Before a wafer goes into the chamber it has to be centred, and afterwards it has to cool from 250 °C. One station does both: the robot sets the wafer down and picks it up again.

Wafers are 150 mm across and 0.675 mm thick, and arrive up to 1.2 mm off centre. Some lots are 125 or 100 mm; how well those arrive is still open.

Take the wafer's axis as datum, with x pointing away from the robot. The station stands on three 20 mm posts with M6 threads, on a 90 mm circle, one of them on +x. The blade comes in along x. It is 30 mm wide and 1.8 mm thick, its round tip ends 15 mm past the axis, and it sinks 3 mm below the wafer. The robot's axis is 250 mm away, and its folded arm sweeps a radius of 165 mm. The bay is ISO class 6. Make 20 a year.

No sensor or drive is needed if the wafer slides into place by its own weight. The pocket's mouth is 153.8 mm across and catches a wafer 1.9 mm off centre, against the 1.2 mm expected. Its wall tapers to 150.8 mm, which leaves 0.4 mm all round.

Pockets for 125 and 100 mm wafers lie inside it, each 0.8 mm deeper. They catch only about 0.6 mm, so those lots must arrive better centred. Two smaller pockets follow. All five are bored in one chucking and so share an axis.

The block is 6061-T6, hard anodised against wear. A hot wafer brings 28 g × 0.8 J/g K × 225 K = 5 kJ, which warms about 1 kg of aluminium by some 6 K.

A milled slot, 36 mm wide, clears the blade by 3 mm at its sides and tip. It reaches 11 mm below the wafer; the blade needs 4.8. At 160 mm across, the block stays 5 mm outside the arm's sweep. The screw heads are sunk well below the wafer.

The model, in build123d:

```python
"""Aligner. A wafer slides down the taper of its pocket, which centres it, and cools on the block."""

from build123d import *

RIGHT, LEFT, BACK, FRONT, UP, DOWN = (1, 0, 0), (-1, 0, 0), (0, 1, 0), (0, -1, 0), (0, 0, 1), (0, 0, -1)
ADD, CUT = Mode.ADD, Mode.SUBTRACT
CLEAR = {3: 3.4, 4: 4.5, 5: 5.5, 6: 6.6}


def spot(x, y, z, way=UP, turn=0):
    tilt = {UP: (0, 0, 0), DOWN: (180, 0, 0), RIGHT: (0, 90, 0), LEFT: (0, -90, 0), FRONT: (90, 0, 0), BACK: (-90, 0, 0)}
    return Location((x, y, z), tilt[way]) * Rot(0, 0, turn)


def circle(across, count, z, way=UP, start=0):
    return [spot(*polar(across / 2, start + 360 * k / count), z, way) for k in range(count)]


def sunk(places, depth):
    return [place * Pos(0, 0, -depth) for place in places]


ORIGIN = Location()
STATION_STANDS, STATION_GRIP = circle(90, 3, 0), 5
ALIGNER_D, ALIGNER_T, ALIGNER_NECK, ALIGNER_SLOT = 160, 30, (112, 12), (36, 14)
ALIGNER_POCKETS = [(d + 0.8, 3 + 0.8 * k) for k, d in enumerate((150, 125, 100, 76.2, 50.8))]  # across, deep
HANGING = (Align.CENTER, Align.CENTER, Align.MAX)


def drill(places, across, depth):
    with Locations(*places):
        Cylinder(across / 2, depth, align=HANGING, mode=CUT)


def turned(*profile, mode=ADD, arc=360):
    """The outline (radius, z), revolved about z. A third size chamfers that corner."""
    with BuildSketch(Plane.XZ) as section:
        Polygon(*[corner[:2] for corner in profile], align=None)
        for r, z, size in [corner for corner in profile if corner[2:] > (0,)]:
            chamfer(section.vertices().sort_by_distance((r, z))[0], size)
    revolve(section.sketch, Axis.Z, arc, mode=mode)


def raised(sketch, place, z0, z1, mode=ADD):
    plane = Plane(place).offset(min(z0, z1))
    extrude(plane * sketch, abs(z1 - z0), dir=plane.z_dir, mode=mode)


def pad(size, z0, z1, at=(0, 0), radius=0, place=ORIGIN, mode=ADD):
    """A rectangle, with rounded corners or fully round ends, extruded along the z of a place."""
    with BuildSketch() as outline:
        with Locations(at):
            if radius >= min(size) / 2:
                SlotOverall(max(size), min(size), rotation=0 if size[0] > size[1] else 90)
            elif radius:
                RectangleRounded(*size, radius)
            else:
                Rectangle(*size)
    raised(outline.sketch, place, z0, z1, mode)


def stand_holes(stands, thick):
    drill(sunk(stands, -thick), CLEAR[6], thick)
    drill(sunk(stands, -thick), 11, thick - STATION_GRIP)


steps, top, (neck, shoulder) = [], ALIGNER_T, ALIGNER_NECK
for across, deep in ALIGNER_POCKETS:
    floor = ALIGNER_T - deep
    steps += [(across / 2 + (top - floor - 0.5) * 0.6, top), (across / 2, floor + 0.5), (across / 2, floor)]
    top = floor
with BuildPart() as aligner:
    turned((0, 0), (neck / 2, 0, 1), (neck / 2, shoulder, 1), (ALIGNER_D / 2, shoulder, 1), (ALIGNER_D / 2, ALIGNER_T, 1), *steps, (0, top))
    pad((ALIGNER_D, ALIGNER_SLOT[0]), ALIGNER_T - ALIGNER_SLOT[1], ALIGNER_T, (ALIGNER_SLOT[0] / 2 - ALIGNER_D / 2, 0), ALIGNER_SLOT[0] / 2, mode=CUT)
    stand_holes(STATION_STANDS, ALIGNER_T)

result = aligner.part
```
